Two 1.35 kg battery packs slide into a drone from behind, one on each side of this upright part. It guides them, carries their latch and ties the deck to the tray above. 100 are needed a year.

Positions in mm from the deck's top and the bulkhead in front:
- Packs: inner faces 7 from the centre plane, 168 long. Dovetail grooves, 162.6 long from their front, lie 16 and 74 above the deck, 3 deep, 7 high at the mouth and 10.6 at the floor.
- Tray: 90.5 up.
- ST2.9 x 9.5 screws from deck and tray, on the centre plane: 41, 91 and 141 behind the bulkhead.
- Latch: a bar 56 x 13.4 x 7 on a 6 mm bush and an M4 screw, 45 above the deck, on this part's rear face. An M4 x 6 insert, melted in, takes the screw. Two pockets in the latch's back, 2.8 deep, 7.2 in radius and 135° wide, leave room for stops on this part. It lies across both packs when shut and turns 90° to stand upright.
- The latch must not turn until a thumb releases it.
- Crews wear gloves.

The 14 mm between the packs gives the width: 13.4 mm, with 0.3 mm of play on each side. Four dovetail rails and a spring catch in one piece, a hundred times a year, suit sintered PA12. Standing on end, it builds along the rails.

The rails stand 3 mm out and widen from 6 to 9.6 mm, so they hold a pack sideways as well as up and down. A 10 mm wide edge would clear the groove by only 0.12 mm above and below, and sintering's usual ±0.3 mm could jam a pack; 9.6 mm leaves 0.3 mm. Their last 18 mm taper by 2.5 mm above and below, to find the grooves by feel.

The catch is a leaf of the rear face, 2.5 mm thick and 33 long. Its 2.5 mm wedge stands above the shut latch and blocks its turn. Pressed 5.5 degrees, the tip moves 3.1 mm and clears the latch; the leaf strains about 1%. Two raised sectors round the latch's screw stop it at 0 and 90 degrees.

Three windows and hollows with 2 mm skins save weight, and solid posts between them take the screws.

CAD program (FreeCAD, mm):

```python
"""Battery spine. +y is forward and z is up; the deck's top is at z = 295.5 and the bulkhead at y = 46."""

import FreeCAD as App
import Part
from FreeCAD import Vector

WALL = 2  # sintered nylon shells
PRINT_PLAY = 0.3
PILOT_D = 2.3
PILOT_DEPTH = 10.5
DECK_Z = 294
DECK_T = 1.5
BAY_Z = DECK_Z + DECK_T
TRAY_Z = 386
BULKHEAD_Y = 46
SPINE_Y = (-95, -45, 5)
PACK_IN = 7
PACK_REAR = -122
PACK_TOP = TRAY_Z - 0.5
SPINE_HALF, SPINE_REAR = PACK_IN - PRINT_PLAY, PACK_REAR - 2 * PRINT_PLAY
LATCH_Z = (BAY_Z + PACK_TOP) / 2
RAIL_Z, RAIL = (LATCH_Z - 29, LATCH_Z + 29), ((0, 3), (3, 4.8))  # dovetail: stand-off, half height; 0.3 clear of the groove above and below
RAIL_END, RAIL_NOSE, RAIL_TAPER = SPINE_REAR + 8, 18, 2.5  # each rail's nose is this long, and this much lower on each side
LATCH_LUG = 45
LATCH_LUG_H = 2.5
CATCH_TIP, CATCH_L, CATCH_T, CATCH_ROOM = LATCH_Z + SPINE_HALF + PRINT_PLAY, 33, 2.5, 3.6
CATCH_WEDGE = (2.5, 20)
CATCH_SLIT = 0.8
X = Vector(1, 0, 0)
Y = Vector(0, 1, 0)
Z = Vector(0, 0, 1)
SIDES = (1, -1)
LATCH = App.Placement(Vector(0, SPINE_REAR, LATCH_Z), App.Rotation(X, 90))


def prism(points, run):
    """A polygon extruded along run."""
    return Part.Face(Part.makePolygon(points + points[:1])).extrude(run)


def block(half, y, z, width, height, radius=0):
    """A box from -half to half in x, with its low corner at y and z; radius rounds its edges along x."""
    box = Part.makeBox(2 * half, width, height, Vector(-half, y, z))
    if radius:
        box = box.makeFillet(radius, [e for e in box.Edges if e.BoundBox.XLength > half])
    return box


def dovetail(side, z):
    """One battery rail, with its tapered nose."""
    edge = [(side * (SPINE_HALF + out), half) for out, half in RAIL]
    corners = [(x, z - h) for x, h in edge] + [(x, z + h) for x, h in reversed(edge)]
    rail = prism([Vector(x, RAIL_END, h) for x, h in corners], Y * (BULKHEAD_Y - RAIL_END))
    (x0, h0), (x1, h1) = edge
    for up in SIDES:
        waste = [
            Vector(x0, RAIL_END, z + up * h0),
            Vector(x0, RAIL_END, z + up * (h0 - RAIL_TAPER)),
            Vector(x0, RAIL_END + RAIL_NOSE, z + up * h0),
        ]
        rail = rail.cut(prism(waste, Vector(x1 - x0, 0, up * (h1 - h0))))
    return rail


length = BULKHEAD_Y - SPINE_REAR
spine = block(SPINE_HALF, SPINE_REAR, BAY_Z, length, TRAY_Z - BAY_Z)
spine = spine.multiFuse([dovetail(s, z) for s in SIDES for z in RAIL_Z]).removeSplitter()

# frees the catch
slit_z = CATCH_TIP - CATCH_SLIT
spine = spine.cut(block(SPINE_HALF, SPINE_REAR, slit_z, CATCH_T + CATCH_ROOM / 2, CATCH_SLIT))
spine = spine.cut(block(SPINE_HALF, SPINE_REAR + CATCH_T, slit_z, CATCH_ROOM, CATCH_L + CATCH_SLIT, 1))

wedge = [(0, 0), (0, CATCH_WEDGE[1]), (-CATCH_WEDGE[0], 2), (-CATCH_WEDGE[0], 0)]
wedge = [Vector(-SPINE_HALF, SPINE_REAR + y, CATCH_TIP + z) for y, z in wedge]
spine = spine.fuse(prism(wedge, X * (2 * SPINE_HALF))).removeSplitter()

for a, b in zip(SPINE_Y, (*SPINE_Y[1:], BULKHEAD_Y)):
    spine = spine.cut(block(20, a + 3, LATCH_Z - 21, b - a - 6, 42, 6))
    spine = spine.cut(block(SPINE_HALF - WALL, a + 5, LATCH_Z - 50, b - a - 10, 100))

for y in SPINE_Y:
    for z in (BAY_Z, TRAY_Z - PILOT_DEPTH):
        spine = spine.cut(Part.makeCylinder(PILOT_D / 2, PILOT_DEPTH, Vector(0, y, z)))

lug = Part.makeCylinder(6.6, LATCH_LUG_H, Vector(0, 0, 0), Z, LATCH_LUG)
lug = lug.cut(Part.makeCylinder(7 / 2, LATCH_LUG_H))
for turn in (0, 180):  # the latch's stops
    stop = lug.rotated(Vector(0, 0, 0), Z, turn)
    spine = spine.fuse(stop.transformed(LATCH.toMatrix()))
spine = spine.cut(Part.makeCylinder(5 / 2, 8.5, Vector(0, SPINE_REAR, LATCH_Z), Y))

result = spine.removeSplitter()
Part.show(result)
```
